- Carrier inside a camera's tilting head; joins the zoom block, two pivots and the outer shells.
- Datum: tilt axis along x, middle of the head; y along the lens, z up, mm.
- Zoom block: 46 wide, 48 high, centred; M3 threads in its underside at (±15, ±22), z −24. Cables pass beside it.
- Pivots: flanges 28 across against faces at x ±29.5, 12 spigots reaching in to x ±27. M3 screws at y 0, z 10.75 and y ±10.1, z −3.7, entering 3.5.
- Shells: M3 screws into the same faces at y ±22, z 0.
- Surrounding tube: 80 inside.
- Loads at a pivot's bearing, x 55: 35 N up or down, 50 N along x, 3 N m about the axis.
- 20,000 a year.

The block has threads only underneath and the pivots sit at its sides, so the natural shape is a U. I stamp it from 2 mm galvanised steel and fold up two cheeks, 59 mm apart outside and 60 mm long.

On the worst side the 50 N acts 25 mm above the floor, and the 35 N acts 25.5 mm outside the cheek. Together they bend its foot with about 2.1 N m: 54 MPa in a section of 60 × 2 mm.

Two millimetres is short for an M3 thread. Each threaded hole is drawn into a collar 1.2 mm high on the inside, which gives 3.2 mm. Between cheek and block there are 4.5 mm, so collars and cables both have room.

A 12.1 mm hole in each cheek centres the pivot's spigot. Four 3.4 mm holes in the floor take the block's screws. The bends, 4 mm in outside radius, stay clear of the 80 mm tube.

The part in OpenSCAD (millimetres):

```openscad
// Cradle.

$fn = 96;
eps = 0.01;

M3 = 3;
M3_CLEAR = 3.4;
SHEET = 2;
BEND_R = 2;
COLLAR_H = 1.2;
TRUNNION_SPIGOT_D = 12;
TRUNNION_BOLT_R = 10.75;
WELL_Y = 22;
BLOCK_H = 48;
BLOCK_SCREWS = [for (x = [-15, 15], y = [-22, 22]) [x, y]];
CRADLE_X = 29.5;
CRADLE_HALF = 30;
CRADLE_TOP = 18;
CORNER_R = 4;

function polar(r, angles) = [for (a = angles) r * [cos(a), sin(a)]];

BOLT_ANGLES = [70, 180, 290];  // uneven, so that each pivot goes on one way only
TRUNNION_SCREWS = polar(TRUNNION_BOLT_R, BOLT_ANGLES);
CRADLE_COLLARS = concat(
    [for (p = TRUNNION_SCREWS) [p.y, -p.x]],
    [[-WELL_Y, 0], [WELL_Y, 0]]
);

// A rectangle from z0 to z1 with its two lower corners rounded.
module bent_profile(half, z0, z1, r) {
    hull() {
        for (x = [-1, 1])
            translate([x * (half - r), z0 + r])
                circle(r);
        translate([-half, z1 - 1])
            square([2 * half, 1]);
    }
}

// A bent steel U, half wide to its outside.
module channel(half, length, z0, z1) {
    rotate([90, 0, 0])
        linear_extrude(length, center = true)
            difference() {
                bent_profile(half, z0, z1, BEND_R + SHEET);
                bent_profile(half - SHEET, z0 + SHEET, z1 + eps, BEND_R);
            }
}

// The cradle seen from the side, with its upper corners rounded.
module side_outline() {
    hull() {
        for (y = [-1, 1])
            translate([y * (CRADLE_HALF - CORNER_R), CRADLE_TOP - CORNER_R])
                circle(CORNER_R);
        translate([-CRADLE_HALF, -BLOCK_H / 2 - SHEET - eps])
            square([2 * CRADLE_HALF, 1]);
    }
}

// Drawn M3 collars on the inside of an upright sheet whose outer face is at x.
module collars(x, places) {
    translate([x - SHEET - COLLAR_H, 0, 0])
        rotate([90, 0, 90])
            linear_extrude(COLLAR_H + eps)
                for (p = places)
                    translate(p)
                        circle(d = M3 + SHEET);
}

module side_holes() {
    rotate([90, 0, 90])
        linear_extrude(2 * CRADLE_X + 2 * eps, center = true) {
            circle(TRUNNION_SPIGOT_D / 2 + 0.05);
            for (p = CRADLE_COLLARS)
                translate(p)
                    circle(d = M3);
        }
}

module block_holes() {
    for (p = BLOCK_SCREWS)
        translate([p.x, p.y, -BLOCK_H / 2 - SHEET - eps])
            cylinder(d = M3_CLEAR, h = BLOCK_H / 2 + SHEET + eps);
}

module cradle() {
    difference() {
        union() {
            intersection() {
                channel(CRADLE_X, 2 * CRADLE_HALF + 2 * eps, -BLOCK_H / 2 - SHEET, CRADLE_TOP + eps);
                rotate([90, 0, 90])
                    linear_extrude(2 * CRADLE_X + 2 * eps, center = true)
                        side_outline();
            }
            for (a = [0, 180])
                rotate(a)
                    collars(CRADLE_X, CRADLE_COLLARS);
        }
        side_holes();
        block_holes();
    }
}

cradle();
```
